Type label for a small pneumatic gripper, 1,500 a year. It goes into a recess in the side of the round housing, which has a radius of 32 mm. The recess has a flat floor 31.1 mm from the axis and is 10.2 mm wide and 26 mm long with fully rounded ends, its length parallel to the axis. Robots carry the gripper through cutting-oil mist at up to 80 °C, and workpieces and hands brush along the wall, so the label's edge must not be caught and peeled.

The label only has to stay put and stay legible, so it is self-adhesive PET foil, which stands the oil and 80 °C. A steel-rule die blanks it, which is cheap to make for such a simple outline.

It measures 25.4 × 9.6 mm with round ends. That leaves 0.3 mm all round, enough to place it by hand, and there are no corners to lift.

The recess is shallowest along its straight sides, where the round wall falls away: √(32² − 5.1²) − 31.1 = 0.49 mm. At 0.25 mm thick the foil stays about 0.24 mm below the wall even there, so nothing that slides along the housing reaches its edge.

CAD program (CadQuery, mm):

```python
"""Label."""

import cadquery as cq

LABEL_W, LABEL_L, LABEL_T = 9.6, 25.4, 0.25

result = cq.Workplane("XY").slot2D(LABEL_L, LABEL_W, 90).extrude(LABEL_T)
```
